A toy's handset has 27 keys over one circuit board. This part provides all the keys, their return force and their contacts. Heights are from the board's face.

- Board: a comb of bare contacts under each key, to be bridged when it is pressed. The board ends at the outline given below for the panel's rim.
- Panel over the keys: 27 openings, as little as 1.4 mm apart, in a plate from height 2.2 to 3.9. The surrounding shell ends at 4.4; a pressed key must stay above it.
- The panel's rim presses down at height 1.0 round an outline with corners at x 56, y -32; x 63, y -21; x 52, y 30 mm and their mirror images.
- Two 3 mm pegs at x 53 left and right, y -4, pass through to the board.
- About 2 N a key, with a clear click under a child's thumb.
- Indoors, sticky fingers.
- 60,000 a year.

Twenty-seven separate keys and springs would be slow to assemble, so one silicone sheet does it all. It is pressed in a mould over 27 carbon pills, 4 mm wide, which become the contacts.

The sheet is 1 mm thick and reaches 1 mm beyond the panel's outline, for the rim to clamp it. With the present board the rim can't: the board ends at that outline, so the rim presses beside it. The board must reach 1 mm farther all round before it is made, and its designer is asked for that. Holes of 3.2 mm fit the pegs.

Each key stands on a sloping skirt, which rises 1.1 mm and spreads 0.85 mm. Round a row key of 14.5 mm it is 0.4 mm thick and buckles at about 2 N, and that gives the click. But the skirt is 27 mm long round the smallest keys and 55 mm round the largest, which at the same thickness would take about 1.4 and 2.9 N. The force goes roughly with the cube of the thickness, so the skirt is 0.45 mm thick on the smallest and 0.35 mm on the largest. That brings every key to about 2 N, to be confirmed on samples of each size. The skirts end at height 2.1, just under the panel's plate.

Keys are 0.3 mm smaller than their openings all round, so the closest are 2 mm apart and 0.3 mm of flat sheet remains between their skirts. A pill hangs 0.8 mm above its comb. The keys rise to 5.8 mm, and fully pressed they still stand 0.6 mm above the shell.

The air under the keys needs a way out. A pressed row key squeezes its air by some 40%, which, shut in, would push back with about 6 N; if it leaked out under the sheet, the key would be slow to rise. Six grooves across the underside, 0.3 mm deep and 2 mm wide, join the hollows and run out at the sheet's edge, inside the shell. Each hollow lies on at least one of them.

The part in CadQuery (millimetres):

```python
"""Key mat."""

import math
import cadquery as cq

PEG = 3.0
BOARD_THICKNESS = 1.6
REMOTE_PANEL = [(56, -32), (63, -21), (52, 30)]
REMOTE_BOARD_Z = 6
MAT = 1.0
KEY_TOP = 13.4
REMOTE_PEGS = [(53, -4)]
KEY_PAD, KEY_PAD_CENTRE = (34.5, 13.5), [(-4, -4), (4, -4), (4, 4), (-4, 4)]
KEY_PAD_WING = [(-4.2, 6), (4.2, 6), (9.8, 11.6), (6.5, 15), (-6.5, 15), (-9.8, 11.6)]
KEY_UPPER = [(-9.5, 14.5), (9.5, 14.5), (11.5, 19), (6, 24), (-6, 24), (-11.5, 19)]
KEY_LOWER = [(-5, 3), (5, 3), (9.5, 8), (8.5, 12.5), (-8.5, 12.5), (-9.5, 8)]
KEYS = [(0, -15.8, 19), (10, -7, 15), (34.8, -7, 14), (26.5, -15.5, 14), (43.5, -15.5, 14), (8.8, -24.5, 14.5), (26.3, -24.5, 14.5), (43.8, -24.5, 14.5)]  # x, y, length
KEY_WIDTH = 6.4
SKIRT, KEY_TRAVEL, PILL = (0.85, 1.1, 0.4), 0.8, (4, 0.5)  # spread, rise, thickness; a carbon pill's diameter and thickness
SKIRT_LENGTH = 38.4  # round a row key of 14.5 mm, whose skirt has the thickness above
AIR_GROOVE, AIR_GROOVES_Y = (2, 0.3), (-24.5, -15.5, -8, 6, 16, 21)  # width, depth; they cross every key's hollow and pass the pegs


def both(points):
    """Each point and its mirror image across x = 0."""
    return [(way * x, y) for x, y in points for way in ((1, -1) if x else (1,))]


def whole(half):
    """A symmetric outline from its +x half."""
    return [*half, *((-x, y) for x, y in reversed(half) if x)]


def polar(radius, angle, centre=(0, 0)):
    return centre[0] + radius * math.cos(math.radians(angle)), centre[1] + radius * math.sin(math.radians(angle))


def rectangle(width, height, centre=(0, 0)):
    return [(centre[0] + x * width / 2, centre[1] + y * height / 2) for x, y in ((-1, -1), (1, -1), (1, 1), (-1, 1))]


def outline(points, radius, grow=0, z=0):
    """A convex counter-clockwise polygon, grown all round, with rounded corners."""
    corners, spans = [cq.Vector(x, y, z) for x, y in points], []
    for before, at, after in zip(corners[-1:] + corners, corners, corners[1:] + corners[:1]):
        a, b = (at - before).normalized(), (after - at).normalized()
        turn, out = math.atan2(a.cross(b).z, a.dot(b)), (a + b).cross(cq.Vector(0, 0, 1)).normalized()
        tip = at + out * (grow / math.cos(turn / 2))
        fits = min(radius, 0.45 * min((at - before).Length, (after - at).Length) / math.tan(turn / 2))
        r = max(fits + grow, 0.25)
        run = r * math.tan(turn / 2)
        spans.append((tip - a * run, tip - out * (r / math.cos(turn / 2) - r), tip + b * run))
    edges = []
    for span, following in zip(spans, spans[1:] + spans[:1]):
        edges.append(cq.Edge.makeThreePointArc(*span))
        edges.append(cq.Edge.makeLine(span[2], following[0]))
    return cq.Wire.assembleEdges(edges)


def stack(points, levels, radius):
    """A loft of one outline through levels (z, grown by)."""
    return cq.Solid.makeLoft([outline(points, radius, grow, z) for z, grow in levels], True)


def keys():
    """Each key's outline and corner radius: two pads of five, two between them, and three rows."""
    shapes = [(KEY_UPPER, 1.2), (KEY_LOWER, 1.2)]
    for x, y in both([KEY_PAD]):
        shapes.append(([(x + u, y + v) for u, v in KEY_PAD_CENTRE], 3))
        shapes += [([polar(math.hypot(u, v), math.degrees(math.atan2(v, u)) + turn, (x, y)) for u, v in KEY_PAD_WING], 1.2) for turn in range(0, 360, 90)]
    return shapes + [(rectangle(length, KEY_WIDTH, at), 2) for x, y, length in KEYS for at in both([(x, y)])]


def key_centres():
    return sorted(tuple(round(sum(v) / len(v), 1) for v in zip(*points)) for points, _ in keys())


def hollow(points, radius, ceiling):
    """The room under a key. A skirt's force goes with its length and the cube of its thickness, so a longer one is thinner."""
    spread, rise, thickness = SKIRT
    thickness *= (SKIRT_LENGTH / outline(points, radius).Length()) ** (1 / 3)
    inner = spread - thickness * math.hypot(spread, rise) / rise
    return stack(points, [(0, inner), (MAT, inner), (ceiling, inner - spread * (ceiling - MAT) / rise)], radius)


def make_key_mat():
    """Each key stands on a sloping skirt that buckles at about 2 N, and is moulded over a carbon pill that bridges its comb on the board.
    Grooves in the underside let the air out from under the keys."""
    spread, rise, _ = SKIRT
    ceiling = MAT + rise - 0.2
    key_levels = [(MAT, spread), (MAT + rise, 0), (KEY_TOP - REMOTE_BOARD_Z - BOARD_THICKNESS, -0.2)]

    sheet = cq.Workplane("XY").newObject([outline(whole(REMOTE_PANEL), 4, 1)]).toPending().extrude(MAT)
    tops = cq.Workplane("XY").newObject([stack(points, key_levels, radius) for points, radius in keys()])
    hollows = cq.Workplane("XY").newObject([hollow(points, radius, ceiling) for points, radius in keys()])
    pegs = cq.Workplane("XY").pushPoints(both(REMOTE_PEGS)).circle(PEG / 2 + 0.1).extrude(MAT)
    grooves = (
        cq.Workplane("XY")
        .workplane(offset=-1)
        .pushPoints([(0, y) for y in AIR_GROOVES_Y])
        .rect(130, AIR_GROOVE[0])
        .extrude(1 + AIR_GROOVE[1])
    )

    pill_top = KEY_TRAVEL + PILL[1]
    height = ceiling - pill_top
    post = cq.Solid.makeCone(PILL[0] / 2, PILL[0] / 2 + 0.3 * height, height, cq.Vector(0, 0, pill_top))
    posts = cq.Workplane("XY").pushPoints(key_centres()).eachpoint(lambda at: post.moved(at))

    return sheet.union(tops).cut(hollows).cut(pegs).cut(grooves).union(posts)


result = make_key_mat()
```
